A blower's PP-GF30 wheel is moulded round this insert, and the pair is then pressed onto the motor's steel rotor cup. Measured along the shaft from the middle of the wheel's disc, the cup's seat is 72.08 mm in diameter from -2 mm back to a shoulder at -14 mm, with a 1.5 mm wall, and 71.9 mm in diameter ahead of that; the wheel's blades begin at a radius of 48 mm. The joint passes 0.49 Nm at 2,600 rpm and must not creep loose in room air from -25 to 50 °C, in 50,000 blowers a year.

A plastic bore pressed on the cup would creep and let go, so the grip has to be steel on steel. The ring is DC01 sheet, 1 mm thick, drawn as a shallow cup with a flange; the cup's bottom is trimmed off above its corner, which leaves the collar's end square, and the ring is then zinc plated.

Its collar has a 72 mm bore, 0.08 mm under the seat, and grips over 11.5 mm. The thinner ring takes about 0.05 mm of that as stretch: 210,000 × 0.05 / 72 = 146 MPa, which presses on the cup with 146 × 1 / 36 = 4 MPa. Over 2,600 mm² with a friction of 0.1, that holds 37 Nm. The collar's end meets the shoulder and so sets the wheel's place along the shaft.

The flange lies in the middle of the wheel's disc and reaches a radius of 45 mm, 3 mm short of the blades. Plastic flows through six 2.5 mm holes and locks the wheel against turning. The bend is 2 mm inside, two thicknesses. The collar is 14.5 mm high, too much to flange safely from a plain hole: that would start at about 73 - 2 × 13 = 47 mm, and its edge would stretch by 55%, the limit for mild steel, and thin to 0.8 mm. So the ring is drawn over a round of about 5 mm, and the bend is then struck down to 2 mm.

The model, in FreeCAD:

```python
"""Hub ring."""

import FreeCAD as App
import Part
from FreeCAD import Vector
from math import cos, radians, sin

RING_T = 1
RING_R = 45
RING_BORE = 72
RING_END = -14
RING_HOLE, RING_HOLE_AT, RING_HOLE_ANGLES = 2.5, 42.2, range(30, 360, 60)  # the wheel is moulded through them


def polar(r, angle):
    return r * cos(radians(angle)), r * sin(radians(angle))


def ring_of(r, angles, z=0):
    return [Vector(*polar(r, a), z) for a in angles]


def make_hub_ring():
    """Its collar points to the rear and seats on the cup's shoulder."""
    bore, top = RING_BORE / 2, RING_T / 2

    # both rounds of the bend share one centre
    outer, inner = 3 * RING_T, 2 * RING_T
    cx, cz = bore + outer, top - outer

    def bend(r, angle):
        x, z = polar(r, angle)
        return Vector(cx + x, 0, cz + z)

    points = [
        Vector(cx, 0, top),
        Vector(RING_R, 0, top),
        Vector(RING_R, 0, -top),
        Vector(cx, 0, -top),
        Vector(bore + RING_T, 0, cz),
        Vector(bore + RING_T, 0, RING_END),
        Vector(bore, 0, RING_END),
        Vector(bore, 0, cz),
    ]
    section = Part.Wire([
        Part.LineSegment(points[0], points[1]).toShape(),
        Part.LineSegment(points[1], points[2]).toShape(),
        Part.LineSegment(points[2], points[3]).toShape(),
        Part.Arc(points[3], bend(inner, 135), points[4]).toShape(),
        Part.LineSegment(points[4], points[5]).toShape(),
        Part.LineSegment(points[5], points[6]).toShape(),
        Part.LineSegment(points[6], points[7]).toShape(),
        Part.Arc(points[7], bend(outer, 135), points[0]).toShape(),
    ])
    ring = Part.Face(section).revolve(Vector(0, 0, 0), Vector(0, 0, 1), 360)

    holes = [
        Part.makeCylinder(RING_HOLE / 2, 2 * RING_T, p)
        for p in ring_of(RING_HOLE_AT, RING_HOLE_ANGLES, -RING_T)
    ]
    return ring.cut(holes)


result = make_hub_ring()
Part.show(result)
```
